- Holds down and guides the hand-turned spindle of an air valve, and covers the valve's bore.
- Datum: spindle axis, on the flat face that the plate is screwed to.
- Spindle: 7.95 across where it passes through, stainless steel. Its collar, 9.4 across, turns against the plate's underside.
- Valve bore in that face: 17.2 across at its mouth, centre 3 off the spindle axis.
- Two tapped M4 holes in that face, 12 either side of the axis.
- The knob's hub, 13.4 across, turns 5.2 above the face. Its skirt comes down round the plate, 39.4 across inside.
- A user who turns on against the end stop with 2 N·m drives the collar up with about 1.6 kN.
- Turned by hand now and then, without fresh grease. Quantity: 3,000 a year.

The plate is a plain bearing and a thrust face at once, for a stainless spindle that nobody will grease. Free-cutting brass runs against stainless without seizing and turns quickly from bar.

It is a disc of 34.5 × 5. The diameter covers the offset bore, whose edge reaches 11.6 from the axis, and stays 2.4 inside the knob's skirt. The 5 mm thickness leaves 0.2 under the knob's hub.

The 8 mm hole gives the spindle 0.05 of play. At 1.6 kN the collar presses on a ring of 19 mm² with 84 MPa. Taken as a beam between its screws, the plate bends at 1,600 × 24 / 4 over a section of 110 mm³, or 87 MPa. Both lie below the 140 MPa or so at which such bar yields.

The screw heads are sunk flush.

CAD program (CadQuery, mm):

```python
"""Bearing plate."""

import cadquery as cq

BEARING_PLATE_T = 5
PLATE_SCREW_X = 12
SPINDLE_D = 8
BEARING_PLATE_D = 34.5

plate = (
    cq.Workplane("XY")
    .circle(BEARING_PLATE_D / 2)
    .circle(SPINDLE_D / 2)
    .extrude(BEARING_PLATE_T)
    .faces(">Z")
    .workplane(origin=(0, 0, BEARING_PLATE_T))
    .pushPoints([(s * PLATE_SCREW_X, 0) for s in (-1, 1)])
    .cskHole(2 * 2.25, 2 * 4.48, 90)
)

result = plate
```
